We need a top piece for a hand bell's wooden handle. It is both the ornament and the nut that clamps the bell together.

Measured from the handle's flat top, an M4 rod stands 6 mm proud on the axis. The wood there is 10.6 mm across with a 4.5 mm bore. Your piece pulls on the rod with 410 N and presses on that wood. Staff must be able to tighten it with their fingers, about 0.33 Nm, if the wood shrinks by a few tenths of a millimetre. The rod's end must not show.

Keep it under 20 mm tall for the gift box. It gets handled daily and wiped with a damp cloth. Quantity: 5,000 a year.

Hiding the rod's end calls for a blind thread, and the shrinking wood calls for spare depth. The M4 thread is 8.4 mm deep for 6 mm of rod, so 2.4 mm is left for retightening. The drill goes 2 mm deeper to give the tap room, and 1.1 mm of brass remains above its point. That sets the height at 12.5 mm.

I turn it from free-cutting brass bar, part it off, drill and tap it, then polish and nickel plate it. The foot ring is 9.6 mm across, just inside the edge of the wood. It bears on about 56 mm², so 410 N gives 7 MPa along the grain, which hardwood carries easily.

Above the foot sits a rounded 11.5 mm collar for the fingers, with a straight knurl round its crest. 0.33 Nm takes 29 N of friction at each of two fingers, which on smooth polished nickel (friction about 0.3) would mean a pinch of some 95 N, more than many hands can give. Skin pressed fully against the knurl's 45° flanks would hold like a friction of 1.3 / 0.7, or 1.9. I count on a third of that, about 0.6, and the pinch falls to some 48 N, which most hands can give. The knurl has 0.5 mm pitch and is 0.2 mm deep, rolled in before plating and kept clear of the polishing. A shallow neck leads to the 9.6 mm ball-shaped knob, and still leaves about 2 mm of metal round the thread. A small lead-in helps the rod to start.

The part in CadQuery (millimetres):

```python
"""Finial."""

import math

import cadquery as cq

FINIAL_H, KNOB_D = 12.5, 9.6
COLLAR_D, COLLAR_H = 11.5, 3.5
COLLAR_FOOT_R, COLLAR_FOOT_H = 4.8, 1  # the narrow ring between collar and wood
KNURL_PITCH, KNURL_DEPTH = 0.5, 0.2  # straight, round the collar's crest
KNOB_UNDERCUT = 25  # degrees that the knob runs on below its equator
THREAD_D = 4
TAP_DRILL_D = 3.3
TAP_DEPTH, DRILL_DEPTH, DRILL_POINT, LEAD_IN = 8.4, 10.4, 1, 0.2


def knob_point(degrees):
    angle = math.radians(degrees)
    return (
        KNOB_D / 2 * math.cos(angle),
        FINIAL_H - KNOB_D / 2 + KNOB_D / 2 * math.sin(angle),
    )


def finial_outside():
    return (
        cq.Workplane("XZ")
        .moveTo(0, FINIAL_H)
        .threePointArc(knob_point((90 - KNOB_UNDERCUT) / 2), knob_point(-KNOB_UNDERCUT))
        .tangentArcPoint((COLLAR_FOOT_R, COLLAR_H), relative=False)
        .threePointArc(
            (COLLAR_D / 2, (COLLAR_FOOT_H + COLLAR_H) / 2),
            (COLLAR_FOOT_R, COLLAR_FOOT_H),
        )
        .lineTo(COLLAR_FOOT_R, 0)
        .lineTo(0, 0)
        .close()
    )


def knurl():
    grooves = round(math.pi * COLLAR_D / KNURL_PITCH)
    root = COLLAR_D / 2 - KNURL_DEPTH
    ridge = root + KNURL_PITCH / 2  # outside the collar, which leaves narrow lands
    points = []
    for groove in range(grooves):
        for radius, turn in ((ridge, groove), (root, groove + 0.5)):
            angle = 2 * math.pi * turn / grooves
            points.append((radius * math.cos(angle), radius * math.sin(angle)))
    return (
        cq.Workplane("XY", origin=(0, 0, COLLAR_FOOT_H))
        .circle(COLLAR_D)
        .polyline(points)
        .close()
        .extrude(COLLAR_H - COLLAR_FOOT_H)
    )


def tapped_hole():
    return (
        cq.Workplane("XZ")
        .polyline(
            [
                (0, 0),
                (THREAD_D / 2 + LEAD_IN, 0),
                (THREAD_D / 2, LEAD_IN),
                (THREAD_D / 2, TAP_DEPTH),
                (TAP_DRILL_D / 2, TAP_DEPTH),
                (TAP_DRILL_D / 2, DRILL_DEPTH),
                (0, DRILL_DEPTH + DRILL_POINT),
            ]
        )
        .close()
        .revolve(360, (0, 0), (0, 1))
    )


outside, hole = finial_outside(), tapped_hole()
finial = outside.revolve(360, (0, 0), (0, 1)).cut(hole).cut(knurl())

result = finial
```
